The shoulder hub of a robot's upper arm is open on its outer side, so that a fitter can reach twelve screws and a cable clamp. This opening needs a closure that a dealer can take off again. The hub's outer face is the datum. It is flat out to Ø204 mm, where its rounded edge begins, and the recess in it opens at Ø177 mm. The clamp ends 3 mm below the face. The hub is cast aluminium. The closure swings with the arm at up to 110°/s and meets chips and coolant mist, but carries nothing. Make 100 a year.

Since nothing stands above the hub's face, a flat disc is enough. Cut by laser from 2 mm 5052-H32 sheet, it needs no tool of its own.

The disc is Ø202, which stays on the flat part of the face and clear of the rounded edge by 1 mm. It laps the recess by about 12 mm all round.

Six M4 button-head screws sit on a Ø190 circle, close to the middle of that ring: 6 mm from the disc's edge and 6.5 mm from the recess. They are about 95 mm apart, which holds the thin sheet down between them.

Tumbling takes the burr off the cut edge before painting, because hands meet it when the disc comes off.

The model, in OpenSCAD:

```openscad
// Shoulder cap.

$fn = 360;

SHEET = 2;
SHOULDER_CAP = 202;
SHOULDER_CAP_BOLTS = 6;
BOLT_CIRCLE = 190;
CLEARANCE = 4.5;  // M4
eps = 0.2;

module ring(d, count, start = 0) {
    for (k = [0 : count - 1])
        rotate([0, 0, start + 360 * k / count])
            translate([d / 2, 0, 0])
                children();
}

difference() {
    cylinder(h = SHEET, d = SHOULDER_CAP);

    ring(BOLT_CIRCLE, SHOULDER_CAP_BOLTS)
        translate([0, 0, -eps])
            cylinder(h = SHEET + 2 * eps, d = CLEARANCE);
}
```
